This is the inboard half of a toy robot's left shoe, which closes round a wheeled gearbox; 100,000 a year. The datum is the floor point under the ankle's axis on the joint plane, x inboard, y back, z up. The gearbox offers ears 1.8 mm thick with 4.4 mm holes at (y, z) = (−49, 17) and (26, 20.6), which the outer half's 4.2 mm spigots enter by 0.8 mm, with pilots for 2.6 mm screws. A 22 mm tyre turns at (14, 11) out to x 18.4, and a 12 mm wheel at (−36, 6) out to x 12. The leg's ankle boss, 15 mm in radius, spans x 16.6 to 23.3 at z 34, and the shin, 19 mm wide to this side, rocks ±10° about that axis. The other foot passes beyond x 28. A foot must stand a 30 N sideways push on hard indoor floors.

The gearbox carries the robot, so the shoe is only a cover: an ABS moulding with 1.4 mm walls, drawn along x.

It reaches 24.7 mm inboard and stays 3.3 mm short of the plane where the other foot passes. The sole clears the floor by 1.5 mm. Tyre and wheel come through windows 17 and 11.6 mm long at their narrow ends, whose sides lean 4.5° because steel shuts on steel there.

Two hollow bosses end at x 1.8 and clamp the gearbox's ears, 15 N each under the side push if they share it evenly. The heel's boss would come within 0.3 mm of the tyre, so it is scalloped to stand 0.7 mm off it.

A round cup leaves 0.6 mm around the ankle boss. Its back flares 15° with the cup's mouth, which keeps the wall there from thinning. The opening above is cut to the path of the rocking shin. A band raised 0.35 mm decorates the side.

CAD program (build123d, mm):

```python
"""Left foot inner. The origin lies on the floor in the joint plane, 8 mm ahead of the brief's datum; x points outboard, so this half lies at negative x."""

import math
from collections import namedtuple
from functools import cache
from build123d import *

WALL = 1.5
BOSS_WALL = 1.2
DRAFT, END_DRAFT, PIN_DRAFT = 0.8, 1.5, 0.6
SHUT_DRAFT = 4.5  # the sides of a hidden slot or window, where steel shuts on steel
SMOOTH = 99  # as an ease: the blend takes the whole of both sides
SIDE = Plane.YZ
Screw = namedtuple("Screw", "d length head head_high pilot spigot boss well")
BIG = Screw(2.6, 8, 4.9, 2.1, 2.15, 4.2, 5.2, 5.3)
SPIGOT, SEAT = 0.8, 2.1  # a boss enters the other half so far; a screw's head bears so far from the parting
ANKLE = (8, 34)
CUT = Mode.SUBTRACT
LIMB_EASES = [1.2, 1.2, 1.2, 1.2]
ANKLE_R = 15
SOLE_Z, FOOT_WALL, FOOT_INNER = 1.5, 1.4, 0.93
DECK, DECK_FALL = (-24, 36.4), 0.16
CUP_FLARE = 15  # the back of the ankle's cup follows its flared mouth
FOOT_EASES = [2, 3, SMOOTH, SMOOTH, 2, 2]
FOOT = [
    (0, [(0, -39), (12, -37.5), (18, -31), (22.5, -20), (23.5, 15), (21, 34.5), (14, 37.8), (0, 38.8)]),
    (0.8, [(0, -44.8, 4.3), (14.5, -42.5, 4.3), (21, -34, 4), (24.8, -22, 3.6), (25.5, 15, 3.4), (23.3, 36.3, 3.4), (15.5, 40.2, 3.4), (0, 41.2, 3.2)]),
    (0.5, [(0, -48.6, 14.4), (18.5, -45.8, 14), (24, -37.5, 11), (26, -22, 6.4), (26.2, 15, 6), (23.8, 36.6, 6), (16, 40.5, 6), (0, 41.4, 5.6)]),
    (1, [(0, -47.4, 24.4), (17, -44.6, 24), (22.3, -36.5, 23), (25.8, -20, 20), (25.8, 15, 17), (23, 35.6, 16), (15.5, 40.1, 16), (0, 41, 16)]),
    (SMOOTH, [(0, -43.5, 30.6), (14, -40.5, 29.8), (19.5, -33, 29.4), (24.3, -19, 31.5), (24.5, 14, 27.5), (21.5, 34, 24.5), (14, 39.5, 24.5),
              (0, 40.5, 24.8)]),
    (0, [(0, -23.5), (9, -23), (15, -20.5), (20.5, -14), (21, 12), (18, 29), (12, 33), (0, 34)]),
]
TONGUE = [
    (31, 0, -29, -12, (11, 11), (3, 4, 0.8), (2.5, 2.5, 0.3), 0),
    (39, SMOOTH, -25, -12, (10.3, 10.3), (2.5, 3.5, 0.8), (2.5, 2.5, 0.3), 0),
    (43.2, 0, -22.4, -12, (9.2, 9.2), (2, 2.5, 0.5), (2.5, 2.5, 0.3), 0),
]
INSTEP = [(0, -23), (13, -22), (19.7, -10.5), (19.9, 2), (14.6, 2.5), (14.3, 25), (0, 25.4)]  # the opening that shin and gearbox pass
SHIN_SWEEP = [(-24, 47), (-21.3, 43), (-18.4, 39), (-16.3, 34.6), (-15.4, 28.8), (-12, 28), (-6, 25.2), (27, 25.2),
              (27, 47)]  # the tongue stands off the shin for the stride
FOOT_BAND = [(-41, 40), (-37.6, 29), (-35.5, 22.5, 2), (-25, 19.5, 3), (-12, 17, 3), (-6, 6.8), (34.6, 6.8), (33.2, 21, 2), (25, 15), (-3.5, 15),
             (-11, 23.5, 3), (-24, 25.8, 2), (-30.5, 27.4, 1), (-31.4, 31, 1), (-28.5, 40)]
HEEL_MARK = [(13.5, 8.4), (22.5, 8.4), (22.5, 13), (20, 13), (19.5, 10.8), (13.5, 10.8)]
FOOT_SCREWS = [((-41, 17), 17), ((34, 20.6), 16)]
WHEEL_D = 22
WHEEL_X = 13.8
WHEEL_WIDE = 4.6
TYRE_ROOM = 0.7
IDLER_D, IDLER_X, IDLER_WIDE = 12, 8, 4
AXLE = (22, WHEEL_D / 2)
IDLER_AXLE = (-28, IDLER_D / 2)
CASE_EAR = 1.8
FOOT_SINK = CASE_EAR - SPIGOT - 0.2  # the shoe's screws sit so much deeper, for the ears between its bosses


def lean(degrees):
    return math.tan(math.radians(degrees))


def spans(corners, eases):
    """Splits a run of corners into straights and blends. A span lists its poles as (corner, part of the way to the next)."""
    cuts = []
    for length, a, b in zip(corners, eases, eases[1:]):
        start, end = min(a / length, 0.4), min(b / length, 0.4)
        if SMOOTH in (a, b):
            start, end = (0.5, 0.5) if a == b else (1 - end, end) if a == SMOOTH else (start, 1 - start)
        cuts.append((start, 1 - end))
    found = []
    for k, (start, end) in enumerate(cuts):
        following = (k + 1) % len(cuts)
        if SMOOTH not in eases[k:k + 2]:
            found.append([(k, start), (k, end)])
        if eases[k + 1]:
            found.append([(k, end), (k, 1), (following, cuts[following][0])])
    return found


def poles(points, eases, closed):
    """The poles of each span of a polygon with eased corners."""
    points, eases = (points + points[:1], [*eases, eases[0]]) if closed else (points, [0, *eases, 0])
    lengths = [(b - a).length for a, b in zip(points, points[1:])]
    return [[points[k] + (points[k + 1] - points[k]) * t for k, t in span] for span in spans(lengths, eases)]


def curve(points):
    return Edge.make_line(*points) if len(points) == 2 else Edge.make_bezier(*points)


def patch(grid):
    if len(grid) == len(grid[0]) == 2:
        (a, b), (d, c) = grid
        if abs((b - a).cross(d - a).normalized().dot(c - a)) < 1e-8:
            return Face(Wire.make_polygon([a, b, c, d]))
    return Face.make_bezier_surface(grid)


def sculpt(net, across, closed=False):
    """A solid over a net of sections, each (ease, corners). across: the ease of each corner. An open net is a half, flat on its parting."""
    rows = [poles(points, across, closed) for _, points in net]
    steps = [sum((q - p).length for p, q in zip(a[1], b[1])) / len(a[1]) for a, b in zip(net, net[1:])]
    grids = [[[[p + (q - p) * t for p, q in zip(rows[k][j], rows[k + 1][j])] for k, t in band] for j in range(len(rows[0]))]
             for band in spans(steps, [0, *(ease for ease, _ in net[1:-1]), 0])]
    faces = [patch(grid) for band in grids for grid in band]
    ends = [[] if closed else [Edge.make_line(row[0][0], row[-1][-1])] for row in (rows[0], rows[-1])]
    faces += [Face(Wire([*map(curve, row), *end])) for row, end in zip((rows[0], rows[-1]), ends)]
    if not closed:
        faces.append(Face(Wire([curve([line[k] for line in band[k]]) for k in (0, -1) for band in grids] + ends[0] + ends[1])))
    return Solid(Shell(faces))


def swollen(net, by, closed=False, past=1.0):
    """The net with all its faces moved outward. A half then runs on past its parting, so that it cuts cleanly."""
    rows = [points for _, points in net]
    count, middle = len(rows[0]), [sum(row, Vector()) / len(row) for row in rows]
    area = lambda k: sum(((a - middle[k]).cross(b - middle[k]) for a, b in zip(rows[k], rows[k][1:] + rows[k][:1])), Vector()).normalized()
    turn = math.copysign(1, area(0).dot(middle[-1] - middle[0]))
    moved = []
    for k, row in enumerate(rows):
        moved.append([])
        for j, p in enumerate(row):
            normals = [(((row[(j + dj) % count] - p).cross(rows[k + dk][j] - p) * (dj * dk * turn)).normalized())
                       for dj in (1, -1) for dk in (1, -1) if 0 <= k + dk < len(rows) and (closed or 0 <= j + dj < count)]
            cap = area(k) * (turn if k else -turn) if k in (0, len(rows) - 1) else Vector()
            shift = cap * by
            for _ in range(12):
                miss = sum((n * (by - n.dot(shift)) for n in normals), Vector()) / len(normals)
                shift += miss - cap * miss.dot(cap)
            moved[-1].append(p + shift)
    if not closed:
        up = (rows[0][-1] - rows[0][0]).cross(rows[-1][0] - rows[0][0]).normalized()
        up *= math.copysign(1, up.dot(rows[0][1] - rows[0][0]))
        for old, new in zip(rows, moved):
            for rim, beside in ((0, 1), (-1, -2)):
                way = old[rim] - old[beside]
                new[rim] = new[beside] - way * (((new[beside] - old[rim]).dot(up) + past) / way.dot(up))
    return [(ease, row) for (ease, _), row in zip(net, moved)]


def room(net, across, wall=WALL, closed=False, blend=0):
    """The hollow of a sculpted shell. blend: the ease of its corners."""
    inner = lambda ease: ease if ease in (0, SMOOTH) else blend
    return sculpt([(inner(ease), row) for ease, row in swollen(net, -wall, closed)], [inner(ease) for ease in across], closed)


def drafted(net, pull):
    """Tilts the two end sections of an upright half, which gives its top and bottom their draft."""
    tilt = lambda row, way: (row[0], [p + Vector(0, 0, way * lean(END_DRAFT) * abs(p.dot(pull))) for p in row[1]])
    return [tilt(net[0], 1), *net[1:-1], tilt(net[-1], -1)]


def grown(outline, by):
    """A polygon with each side moved outward."""
    points = [Vector(*p[:2]) for p in outline]
    turn = math.copysign(1, sum(a.cross(b).Z for a, b in zip(points, points[1:] + points[:1])))
    normals = [(b - a).normalized().cross(Vector(0, 0, turn)) for a, b in zip(points, points[1:] + points[:1])]
    moved = [p + (a + b) * (by / (1 + a.dot(b))) for p, a, b in zip(points, normals[-1:] + normals, normals)]
    return [(p.X, p.Y, *old[2:]) for p, old in zip(moved, outline)]


def stack(plane, outline, levels, ease=0):
    """An outline, its corners (u, v) or (u, v, ease), lofted through levels (height, inset) or (height, inset, ease)."""
    net = [((*level, 0)[2], [plane.from_local_coords((*p[:2], level[0])) for p in grown(outline, -level[1])]) for level in levels]
    return sculpt(net, [(*p, ease)[2] for p in outline], closed=True)


def pad(plane, outline, start, end, draft=DRAFT, ease=0):
    """An outline extruded with draft. It narrows toward its end, or widens if the draft is negative."""
    return stack(plane, outline, [(start, 0), (end, abs(end - start) * lean(draft))], ease)


def notch(plane, outline, start, end):
    """The cutter of a slot or window that has this outline at its end, and opens toward its start."""
    return pad(plane, outline, end, start, -SHUT_DRAFT)


def oblong(u0, u1, v0, v1):
    return [(u0, v0), (u1, v0), (u1, v1), (u0, v1)]


def both_sides(half):
    """The whole of an outline that is given for u >= 0."""
    return [*half, *((-u, *rest) for u, *rest in half[::-1] if u)]


def turned(plane, at, profile, side=1):
    """A profile of corners (radius, height) or (radius, height, ease), revolved about the plane's normal through at."""
    points = [plane.from_local_coords((at[0], at[1] + p[0], side * p[1])) for p in profile]
    section = Face(Wire([curve(span) for span in poles(points, [(*p, 0)[2] for p in profile], True)]))
    return Solid.revolve(section, 360, Axis(plane.from_local_coords((*at, 0)), plane.z_dir))


def post(plane, at, d, start, end, draft=-DRAFT):
    """A round boss or core pin, of diameter d at its start. It widens toward its end."""
    return turned(plane, at, [(0, start), (d / 2, start), (d / 2 - abs(end - start) * lean(draft), end), (0, end)])


def well_boss(plane, at, side, screw, start=-2):
    return post(plane, at, screw.well + 2 * BOSS_WALL, start * side, 30 * side)


def well(plane, at, side, screw):
    """The hole that a screw's head sinks into, with the socket for the other half's spigot."""
    r, s, w = screw.d / 2 + 0.15, screw.spigot / 2 + 0.08, screw.well / 2
    return turned(plane, at, [(0, -1), (s, -1), (s, SPIGOT + 0.1), (r, SPIGOT + 0.1), (r, SEAT), (w, SEAT), (w + 0.45, 32), (0, 32)], side)


def pilot_boss(plane, at, side, screw, start=-2):
    return post(plane, at, screw.boss, start * side, 30 * side)


def spigot(plane, at, side, screw, base=0):
    r = screw.spigot / 2
    return turned(plane, at, [(0, base + 0.5), (r, base + 0.5), (r, 0.2 - SPIGOT), (r - 0.2, -SPIGOT), (0, -SPIGOT)], side)


def pilot(plane, at, side, screw, depth, start=0):
    """The pilot hole of a tapping screw, cored on down to the wall."""
    return post(plane, at, screw.pilot, side * (start - 1), side * depth, PIN_DRAFT)


def limb_net(rows, side):
    """Sections of a limb's outer (1) or inner (-1) half, with chamfered corners front and back."""
    net = []
    for z, ease, front, back, widths, nose, tail, rake in rows:
        wide = widths[side < 0]
        corners = [(0, front), (wide - nose[0], front + nose[2]), (wide, front + nose[1]), (wide, back - tail[1]), (wide - tail[0], back - tail[2]), (0, back)]
        net.append((ease, [Vector(side * x, y, z + rake * (y - front) / (back - front)) for x, y in corners]))
    return drafted(net, SIDE.z_dir)


def face_of(net, across, by=0, closed=False):
    """A sculpted solid with its skin moved outward or inward: raised panels and grooves are cut from it."""
    return sculpt(swollen(net, by, closed), across, closed)


def foot_net(side):
    wide = 1 if side > 0 else -FOOT_INNER
    net = [(ease, [Vector(wide * x, *rest) for x, *rest in ring]) for ease, ring in FOOT]
    sole = [Vector(p.X, p.Y, SOLE_Z + abs(p.X) * lean(DRAFT)) for p in net[0][1]]
    deck = [Vector(p.X, p.Y, DECK[1] - (p.Y - DECK[0]) * DECK_FALL - abs(p.X) * lean(2)) for p in net[-1][1]]
    return [(0, sole), *net[1:-1], (0, deck)]


def foot_half(side):
    """The shoe closes over the gearbox and clamps its two ears."""
    inner, net, tongue = side < 0, foot_net(side), limb_net(TONGUE, side)
    past_tyre = side * (WHEEL_X + WHEEL_WIDE + TYRE_ROOM)
    tyre_way = post(SIDE, AXLE, WHEEL_D + 2 * TYRE_ROOM, past_tyre, 0)
    with BuildPart() as hollow:
        add([room(net, FOOT_EASES, FOOT_WALL), room(tongue, LIMB_EASES, FOOT_WALL)])
        add(post(SIDE, ANKLE, 2 * ANKLE_R + 3.4, past_tyre, side * 28, -CUP_FLARE)
            & pad(SIDE, oblong(-12, 28, 14, 29), side * 18, side * 29, -DRAFT), mode=CUT)  # a cup for the ankle's disc
        add([(well_boss if inner else pilot_boss)(SIDE, at, side, BIG, CASE_EAR) - tyre_way for at, _ in FOOT_SCREWS], mode=CUT)
    with BuildPart() as foot:
        add([sculpt(net, FOOT_EASES), sculpt(tongue, LIMB_EASES)])
        band = pad(SIDE, FOOT_BAND, 0, side * 28) - pad(SIDE, HEEL_MARK, side * 18, side * 29, -2)
        add(band & face_of(net, FOOT_EASES, 0.35))
        add(hollow.part, mode=CUT)
        add(turned(SIDE, ANKLE, [(0, -1), (ANKLE_R + 0.3, -1), (ANKLE_R + 0.6, 22), (ANKLE_R + 3.2, 27), (0, 27)], side), mode=CUT)
        add(stack(Plane.XY, both_sides(INSTEP), [(25, 0), (46, 0)]) & pad(SIDE, SHIN_SWEEP, -2 * side, 22 * side, 0.6), mode=CUT)
        add([notch(SIDE, oblong(AXLE[0] - 8.5, AXLE[0] + 8.5, 0, 3.9), -side, side * (WHEEL_X + WHEEL_WIDE + 0.6)),
             notch(SIDE, oblong(IDLER_AXLE[0] - 5.8, IDLER_AXLE[0] + 5.8, 0, 3.8), -side, side * (IDLER_X + IDLER_WIDE + 0.6))], mode=CUT)
        if inner:
            add([well(SIDE.offset(side * FOOT_SINK), at, side, BIG) for at, _ in FOOT_SCREWS], mode=CUT)
        else:
            add([spigot(SIDE, at, side, BIG, CASE_EAR) for at, _ in FOOT_SCREWS])
            add([pilot(SIDE, at, side, BIG, depth) for at, depth in FOOT_SCREWS], mode=CUT)
    return foot.part


@cache
def make_left_foot_inner():
    return foot_half(-1)


result = make_left_foot_inner()
```
